- Covers one end face of a wound stator, guides the coils round the tooth ends, and at one end carries a sensor board.
- Datum: the stator's end face and axis.
- 27 teeth, 4.2 mm wide, at 13.33 degree pitch, the first at 6.67 degrees. They run from a yoke (56 mm bore, slot foot at 30.8 mm radius) to tips that start at 48.2 mm radius.
- Slot linings add 0.25 mm to each flank.
- Two 2 mm holes in the yoke at 30.5 mm radius, at plus and minus 100 degrees.
- Coils of 1.2 mm wire, wound under tension; the innermost wire's centre lies at 32.5 mm radius.
- Board: underside 7.5 mm above the face, 1.2 mm thick, with 1.4 mm holes at 49 mm radius, at plus and minus 20 and 46.7 degrees.
- Three Hall sensors hang from the board, 4.1 mm wide, from 48.45 to 49.95 mm radius. They go down past this piece into the slot mouths at 0 and at plus and minus 40 degrees.
- A carrier flange, 59 mm across, covers the yoke's inner edge at one end.
- Magnets turn at 50.5 mm radius.
- Winding at about 125 °C. 10,000 a year, the same piece for both ends.

With 27 teeth to cover and heat from the winding, this is a moulding in PA6-GF30. Everything but two pins stands on one flat underside, which makes a simple parting face.

- A ring from 29.7 to 31.8 mm radius, 1.5 mm high, lies on the yoke. It clears the carrier's flange and ends just inside the first turn.
- Each tooth gets a half-round saddle of 2.35 mm radius, lifted 0.3 mm. That is half the tooth plus the lining, so the wire bends gently and the lining's edge is covered.
- At the tip a lip 6 mm wide and 4 mm high keeps the turns from sliding outward. Its corners reach 49.9 mm radius, inside the magnets.
- Four lips grow into posts 7.5 mm high, with 1.2 mm pegs for the board. At the other end of the stator they stay unused, which costs less than a second mould.
- Two tapered pins, 1.6 mm thick at the root, locate the piece in the yoke. In their 2 mm holes they still let it turn by 0.27 mm at the lips. That sets the lips' width: at 6 mm a Hall sensor has 0.59 mm a side between two lips, while at 7 mm it would have only 0.09 mm, and a lip could stand in its way.

The part in FreeCAD (millimetres):

```python
"""End insulator. Lies on z = 0: a skirt on the yoke, a saddle and a lip on each tooth, posts for the Hall board, two pins."""

import math
import FreeCAD as App
import Part
from FreeCAD import Vector

SLOTS = 27
STACK = 45
TOOTH_W = 4.2
TIP_R = 48.2
PIN_R = 30.5
SLOT_PITCH = 360 / SLOTS
STACK_Z = STACK / 2
HALL_ANGLES = (-3 * SLOT_PITCH, 0, 3 * SLOT_PITCH)  # 120 electrical degrees apart
TOOTH_ANGLES = [HALL_ANGLES[0] + (k + 0.5) * SLOT_PITCH for k in range(SLOTS)]  # each sensor lies between two groups of three coils: neutral timing
PIN_ANGLES = (-7.5 * SLOT_PITCH, 7.5 * SLOT_PITCH)
LINER_T = 0.25
SKIRT_RADII, SKIRT_T, SADDLE_LIFT = (29.7, 31.8), 1.5, 0.3
LIP_T, LIP_W, LIP_H, PIN_D, PIN_L = 1.6, 6, 4, 1.8, 2  # the Hall sensors pass between the lips, even with the pins' play
POST_W, PEG_D, PEG_L = 4, 1.2, 2
POST_ANGLES = [k * SLOT_PITCH for k in (-3.5, -1.5, 1.5, 3.5)]
PEG_R = TIP_R + LIP_T / 2
SADDLE_R = TOOTH_W / 2 + LINER_T
HALL_Z = 30
ORIGIN, X_AXIS, Z_AXIS = Vector(0, 0, 0), Vector(1, 0, 0), Vector(0, 0, 1)


def slope(degrees):
    return math.tan(math.radians(degrees))


def polar(r, angle, z=0):
    return Vector(r * math.cos(math.radians(angle)), r * math.sin(math.radians(angle)), z)


def tapered_block(length, width, height, base):
    """A block centred on base that narrows upwards by 1 degree on each side."""
    x, y, inset = length / 2, width / 2, height * slope(1)
    block = Part.makeWedge(-x, 0, -y, -y + inset, -x + inset, x, height, y, y - inset, x - inset)
    return block.rotated(ORIGIN, X_AXIS, 90).translated(base)


# tooth: saddle and lip
x = SKIRT_RADII[1] - 1
right, left = Vector(x, SADDLE_R, SADDLE_LIFT), Vector(x, -SADDLE_R, SADDLE_LIFT)
saddle_wire = Part.Wire([
    Part.makeLine(Vector(x, -SADDLE_R, 0), Vector(x, SADDLE_R, 0)),
    Part.makeLine(Vector(x, SADDLE_R, 0), right),
    Part.Arc(right, Vector(x, 0, SADDLE_LIFT + SADDLE_R), left).toShape(),
    Part.makeLine(left, Vector(x, -SADDLE_R, 0)),
])
saddle = Part.Face(saddle_wire).extrude(Vector(TIP_R - SKIRT_RADII[1] + 1.5, 0, 0))
lip = tapered_block(LIP_T, LIP_W, LIP_H, Vector(PEG_R, 0, 0))
tooth = saddle.fuse(lip).removeSplitter()

# post with its peg
post = tapered_block(LIP_T - 2 * LIP_H * slope(1), POST_W, HALL_Z - STACK_Z - LIP_H, Vector(PEG_R, 0, LIP_H))
peg = Part.makeCone(PEG_D / 2, PEG_D / 2 - 0.05, PEG_L, Vector(PEG_R, 0, HALL_Z - STACK_Z))
post = post.fuse(peg).removeSplitter()

# skirt, its seam inside a tooth
skirt_wire = Part.makePolygon([
    Vector(SKIRT_RADII[0], 0, 0),
    Vector(SKIRT_RADII[1], 0, 0),
    Vector(SKIRT_RADII[1] - 0.05, 0, SKIRT_T),
    Vector(SKIRT_RADII[0] + 0.05, 0, SKIRT_T),
    Vector(SKIRT_RADII[0], 0, 0),
])
skirt = Part.Face(skirt_wire).revolve(ORIGIN, Z_AXIS, 360).rotated(ORIGIN, Z_AXIS, TOOTH_ANGLES[0])

teeth = [tooth.rotated(ORIGIN, Z_AXIS, a) for a in TOOTH_ANGLES]
posts = [post.rotated(ORIGIN, Z_AXIS, a) for a in POST_ANGLES]
pins = [Part.makeCone(PIN_D / 2 - 0.15, PIN_D / 2 - 0.1, PIN_L, polar(PIN_R + 0.1, a, -PIN_L)) for a in PIN_ANGLES]
insulator = skirt.multiFuse(teeth + posts).removeSplitter()
insulator = insulator.multiFuse(pins).removeSplitter()

result = insulator
Part.show(result)
```
